At the end of a conveyor wheel's shaft, one M16 bolt clamps the bearing and the wheel hub against a collar. This part passes the bolt's force to the bearing.

Measure from the outer face of the bearing's inner ring. The ring is 50 mm inside and 62 mm outside, with a seal directly round it that must not be touched. The shaft ends 1 mm behind that face. The bolt is tightened to 100 Nm, about 31 kN, and has a spring washer 27.4 mm across and 3.5 mm thick under its 10 mm head. A closed cover leaves a space 81 mm in diameter and 29 mm deep for everything. It all turns together at up to 35 rpm. Yearly need: 120.

The bolt presses near the middle and the bearing ring pushes back near the edge, so this is a thick washer in bending. I turn it from C45 bar.

The outside is 62 mm, the same as the inner ring: it covers the ring's whole face and stays off the seal. The hole is 17 mm for the M16 bolt.

Thickness follows from the bending. The force steps out about 17 mm, from under the spring washer to the ring. At 12 mm thick, 31 kN gives roughly 155 MPa on average over a cut through the diameter, and about 320 MPa at the edge of the hole. Normalised C45 yields at about 305 MPa, so that edge may give slightly; the whole section yields only at 1.5 x 305 / 155, nearly three times the bolt's force. At 6 mm both stresses would be four times as high, and the washer would dish. With spring washer and bolt head the stack is 25.5 mm, which leaves 3.5 mm inside the cover. Edges are broken by 0.5 mm.

The model, in CadQuery:

```python
"""End washer."""

import cadquery as cq

LEAD_IN = 0.5
SPACER_D = 62
END_WASHER_T = 12


def ring(bore, outside, length, edge=LEAD_IN):
    return (
        cq.Workplane("XY")
        .circle(outside / 2)
        .circle(bore / 2)
        .extrude(length)
        .edges("%CIRCLE")
        .chamfer(edge)
    )


washer = ring(17, SPACER_D, END_WASHER_T)

result = washer
```
